- Divides the two chambers of an air cylinder and steadies the inner end of its rod.
- Bore: 16 mm, honed and hard anodised, greased once.
- Datum: the front face, which rests on a 9.8 mm spacer step. Behind it the rod's 4.98 mm tail reaches 5.9 mm. The tail's last 2 mm is drilled, which leaves a rim 0.74 mm thick that can be flared. Nothing may stand out at the rear.
- The rear face lands on a urethane ring, 11.6 mm outside and 6.5 mm inside.
- Seals to house: a double-acting ring, 16 x 11.4 x 2, for the bore; an O-ring, 5 x 1, for the tail.
- Loads: 10 bar from either side, 700 N pull from the tail on landing, 27 N sideways when the rod is out.
- Quantity: 5,000 a year.

One double-acting seal keeps the piston short: 5.9 mm, level with the end of the tail. Its groove is 11.4 mm in diameter and 2.5 mm wide, and starts 1 mm from the front. This leaves the wide land at the rear, farthest from the rod's guide, where the side load bears. After its chamfer that land is 2.1 mm wide, so the mean pressure is 27 / (15.9 x 2.1) = 0.81 MPa.

I turn it from 6061-T6 to 15.9 mm, and chromate it to run in the harder anodised bore.

The hole is reamed to 5 mm and countersunk at 60° to 6.4 mm. The flared tail fills the countersink flush and bears on 12.4 mm²: 56 MPa at 700 N.

Air could still creep along the tail. A 6.6 mm pocket in the front face, 1.5 mm deep, holds the O-ring there; the spacer closes it. It leaves 2.4 mm of metal under the seal groove.

The part in FreeCAD (millimetres):

```python
"""Piston. The face on the spacer at z = 0"""

import math
import FreeCAD as App
import Part
from FreeCAD import Vector

BORE = 16
LEAD_IN = 0.3
RIM_BREAK = 0.1  # edges that must stay nearly square
O_RING_CORD = 1
O_GLAND_H = 0.8 * O_RING_CORD  # squeezes the cord by a fifth
O_GROOVE_W = 1.5
PISTON_D = BORE - 0.1  # runs greased in the honed, hard-anodised bore
PISTON_L = 5.9
SEAL_GROOVE_D, SEAL_GROOVE_W = 11.4, 2.5
SEAL_GROOVE_AT = 1  # leaves the wide land at the rear, where a side load on the rod bears
TAIL_HOLE_D = 5
TAIL_GLAND_D = TAIL_HOLE_D + 2 * O_GLAND_H  # an O-ring here shuts the way along the rod's tail
FLARE_L, FLARE_ANGLE = 1.2, 30
FLARE_D = TAIL_HOLE_D + 2 * FLARE_L * math.tan(math.radians(FLARE_ANGLE))


def half_section(*corners):
    """The half section of a round feature, from its (diameter, z) corners."""
    points = [Vector(d / 2, 0, z) for d, z in corners]
    return Part.Face(Part.makePolygon(points + points[:1]))


section = half_section(
    (TAIL_GLAND_D + 2 * LEAD_IN, 0),
    (PISTON_D - 2 * RIM_BREAK, 0),
    (PISTON_D, RIM_BREAK),
    (PISTON_D, SEAL_GROOVE_AT),
    (SEAL_GROOVE_D, SEAL_GROOVE_AT),
    (SEAL_GROOVE_D, SEAL_GROOVE_AT + SEAL_GROOVE_W),
    (PISTON_D, SEAL_GROOVE_AT + SEAL_GROOVE_W),
    (PISTON_D, PISTON_L - LEAD_IN),
    (PISTON_D - 2 * LEAD_IN, PISTON_L),
    (FLARE_D, PISTON_L),
    (TAIL_HOLE_D, PISTON_L - FLARE_L),
    (TAIL_HOLE_D, O_GROOVE_W),
    (TAIL_GLAND_D, O_GROOVE_W),
    (TAIL_GLAND_D, LEAD_IN),
)
piston = section.revolve(Vector(0, 0, 0), Vector(0, 0, 1), 360)

result = piston
Part.show(result)
```
